- Lower end of a climbing robot's shank; a hook that grips a ladder rung pivots on it.
- Datum: hook pivot, a fixed 10 mm pin along the rung. Heights are upward.
- Hook: two plates straddle this part, 12.2 mm apart, with 1 mm bush flanges inside. A 10 mm post on the hook, centred 17 mm behind the pivot at height 100, stops against it.
- Shank: two plates, 50 mm wide, 24 mm apart front to back, lower ends at 153. Each has two M3 screws: seen from its own side, 17 mm left of the middle at 191 and 17 mm right of it at 229.
- Knee axis at 303. Between the plates a chain loop 54.4 mm high swings to 45° below level.
- In front: a wear block on M4 screws at 51 and 85. Behind: an M3 spring anchor at 62. In front again, an M3 cable cleat at 161, 7 mm right of the middle as seen from the ladder.
- Loads from the rung, at its centre 67 mm ahead at height 68: 150 N up, 150 N back or forward, 105 N sideways.
- 8 a year.

Two widths have to meet in one piece: 50 mm between the shank's plates and no more than 10.2 mm between the hook's. I mill it from 6061-T6, 24 mm deep throughout, so the plates lie flat on both faces and the hook's post stops on the rear one.

The wide block runs from 153 to 237. Its top corners then clear the chain by about 2 mm with the loop at 45°. Below it a 10 mm blade goes down past the pivot, with 3.5 mm radii where it leaves the block.

At the blade's root the sideways load gives 105 N × 85 mm = 8.9 N m on 400 mm³, or 22 MPa. The other two give at most 150 N × (85 + 67) mm = 23 N m on 960 mm³, or 24 MPa. Together they make about 46 MPa at a corner. The sideways load, 67 mm ahead, also twists the blade with 7.0 N m, which is about 11 MPa of shear. At the pin hole the sideways load gives 7.1 N m on 233 mm³, about 31 MPa. All this is far below yield.

A 3 mm cross hole pins the pivot pin in its 10 mm bore. The other holes are blind threads from the front and rear faces.

CAD program (FreeCAD, mm):

```python
"""Ankle tongue. The origin is the hook's pivot; x runs toward the ladder, y up and z along the rung."""

import FreeCAD as App
import Part
from FreeCAD import Vector

COARSE = {3: 0.5, 4: 0.7, 5: 0.8, 6: 1, 8: 1.25}  # thread pitches
LIMB_Y = -67
SHANK = 303
SEAT = (-LIMB_Y, 68)  # the rung's centre, ahead of and above a hook's pivot
CHEEK_W = 50
CHEEK_GAP = 24
SHANK_END = SHANK - 153
SHANK_BOLTS = [(74, 17), (112, -17)]
SHANK_BLOCK = 66  # the tongues start clear of the chain
BLADE_T, ANKLE_BLADE_END, BLADE_ROOT_R = 10, -26, 3.5
PIN_D = 10
CROSS_PIN_D = 3
ANCHOR_Y = 62
RUB_BOLTS = (-17, 17)
SHANK_CLEAT = (142, 7)


def tap_drill_depth(d, depth):
    return depth + 3 * COARSE[d]


def tapped(d, depth, mouths):
    """Blind tapped holes with their drills' run-out; a mouth is a point and the way in."""
    core, deep = (d - COARSE[d]) / 2, tap_drill_depth(d, depth)
    tools = []
    for at, way in mouths:
        at, way = Vector(*at), Vector(*way)
        thread = Part.makeCylinder(d / 2, depth, at, way)
        drill = Part.makeCylinder(core, deep, at, way)
        tip = Part.makeCone(core, 0, 0.6 * core, at + way * deep, way)
        tools.append(thread.fuse([drill, tip]).removeSplitter())
    return tools


def mirrored(half):
    """The corners of an outline from those of its right half."""
    return [*half, *[(-x, *rest) for x, *rest in reversed(half)]]


CHEEK_IN = CHEEK_GAP / 2
SUNK_THREAD = 6  # M3 x 8 through a cheek


def tongue_corners():
    """Seen from the ladder: across, and up from the hook's pivot."""
    half, blade = CHEEK_W / 2, BLADE_T / 2
    neck = SHANK - SHANK_END
    return mirrored([(blade, ANKLE_BLADE_END, 1), (blade, neck, BLADE_ROOT_R), (half, neck, 1), (half, SHANK - SHANK_BLOCK, 1)])


def tongue_mouths():
    """Holes for the cheeks' screws, from the front and from behind, and for the cleat's."""
    return [((side * CHEEK_IN, SHANK - u, -side * v), (-side, 0, 0)) for side, places in ((1, [*SHANK_BOLTS, SHANK_CLEAT]), (-1, SHANK_BOLTS)) for u, v in places]


RUB_THREAD = 9
RUB_MOUTHS = [((CHEEK_IN, SEAT[1] + y, 0), (-1, 0, 0)) for y in RUB_BOLTS]
ANCHOR_MOUTH = ((-CHEEK_IN, ANCHOR_Y, 0), (1, 0, 0))


def make_ankle_tongue():
    corners = tongue_corners()
    points = [Vector(-CHEEK_IN, y, -x) for x, y, r in corners]
    piece = Part.Face(Part.makePolygon(points + points[:1])).extrude(Vector(CHEEK_GAP, 0, 0))
    for radius in (BLADE_ROOT_R, 1):
        middles = [Vector(0, y, -x) for x, y, r in corners if r == radius]
        edges = [e for e in piece.Edges if any(e.CenterOfMass.distanceToPoint(m) < 1e-4 for m in middles)]
        piece = piece.makeFillet(radius, edges)

    piece = piece.cut(Part.makeCylinder(PIN_D / 2, 2 * BLADE_T, Vector(0, 0, -BLADE_T)))
    piece = piece.cut(Part.makeCylinder(CROSS_PIN_D / 2, CHEEK_GAP, Vector(-CHEEK_IN, 0, 0), Vector(1, 0, 0)))
    piece = piece.cut(tapped(3, SUNK_THREAD, [*tongue_mouths(), ANCHOR_MOUTH]))
    return piece.cut(tapped(4, RUB_THREAD, RUB_MOUTHS))


result = make_ankle_tongue()
Part.show(result)
```
